The wrist band of a therapy glove is a strip of 2 mm cloth, 48 mm wide, whose free end is cut at a slant of 20 mm over that width and laid over a palm panel faced with loop pile. This part sits under that end and holds it to the pile against a pull of up to 12 N along the band, yet a helper must be able to peel it open with one hand at every session. Its middle lies 11.5 mm inside the slanted edge and 17 mm from the nearer long edge, it may not show beyond either, and 20,000 are needed a year.

Hook tape is the natural partner for loop pile: it holds well along the cloth and peels off from one end. The tab is a piece 14 mm long and 26 mm wide, 1 mm thick, sewn under the band.

Its area is about 356 mm², so the 12 N pull comes to 0.03 N/mm² along the tape. The longer side lies across the band, which spreads the pull over more than half of the 48 mm width, while the short 14 mm in the direction of peeling makes the peel short. Its force goes with the 26 mm across: at the 0.1 to 0.2 N/mm that is usual for hook and loop, it takes about 3 to 5 N, which is easy with one hand.

The tab stays 4 mm inside the nearer long edge. Its corners are rounded to 3 mm, so that the one nearest the slanted end stays about 1 mm inside the edge and doesn't scratch the skin. A steel-rule die cuts it from tape in one stroke.

The model, in build123d:

```python
"""Band hook tab."""

import math
from build123d import *

CLOTH = 2
BAND_TAB = (14, 26)
TAB_T = 1


def contour(corners):
    """A face through corners (x, y), or (x, y, radius) where one is rounded."""
    spots, ends, edges = [Vector(*c[:2]) for c in corners], [], []
    for k, (here, corner) in enumerate(zip(spots, corners)):
        back, on = (spots[k - 1] - here).normalized(), (spots[(k + 1) % len(spots)] - here).normalized()
        if len(corner) < 3 or not corner[2]:
            ends.append((here, None, here))
            continue
        half, r = math.radians(back.get_angle(on)) / 2, corner[2]
        ends.append((here + back * (r / math.tan(half)), here + (back + on).normalized() * (r / math.sin(half) - r), here + on * (r / math.tan(half))))
    for before, (start, middle, end) in zip(ends[-1:] + ends, ends):
        if (start - before[2]).length > 1e-6:
            edges.append(Edge.make_line(before[2], start))
        if middle is not None:
            edges.append(Edge.make_three_point_arc(start, middle, end))
    face = Face(Wire(edges))
    return face if face.normal_at().Z > 0 else -face


def oblong(x0, x1, y0, y1, r=0):
    return [(x0, y0, r), (x1, y0, r), (x1, y1, r), (x0, y1, r)]


def point(place, x=0, y=0, z=0):
    return (place * Pos(x, y, z)).position


def way(place, x=0, y=0, z=0):
    return point(place, x, y, z) - place.position


def allowance(angle, radius, thickness=CLOTH):
    return math.radians(abs(angle)) * (radius + thickness / 2)


def roll_hub(x, angle, radius, thickness):
    return Pos(x, 0, radius if angle > 0 else -radius - thickness)


def past_bends(bends, thickness=CLOTH):
    """Where the flat beyond these bends comes to lie."""
    place = Location()
    for x, angle, radius in bends:
        hub = roll_hub(x, angle, radius, thickness)
        place = place * hub * Rot(0, -angle, 0) * hub.inverse() * Pos(-allowance(angle, radius, thickness), 0, 0)
    return place


def rolled(blank, bends, thickness=CLOTH):
    """Cloth with its face at z = 0, rolled across x. Each bend is (where it starts, angle, inner radius); a positive angle turns up."""
    flat, start = contour(blank), -500
    with BuildPart() as cloth:
        for k, (x, angle, radius) in enumerate([*bends, (500, 0, 0)]):
            place = past_bends(bends[:k], thickness)
            extrude(place * (flat & contour(oblong(start, x, -500, 500))).face(), thickness, dir=way(place, z=-1))
            if angle:
                start = x + allowance(angle, radius, thickness)
                span = (flat & contour(oblong(x, start, -500, 500))).bounding_box()
                across = Plane.YZ.offset(x) * contour(oblong(span.min.Y, span.max.Y, -thickness, 0))
                revolve(place * across, Axis(point(place * roll_hub(x, angle, radius, thickness)), way(place, y=-angle)), abs(angle))
    return cloth.part


def patch_cut(length, width):
    """The hook tape under the free end of a band."""
    return oblong(-length / 2, length / 2, -width / 2, width / 2, 3), []


size = BAND_TAB

result = rolled(*patch_cut(*size), TAB_T)
```
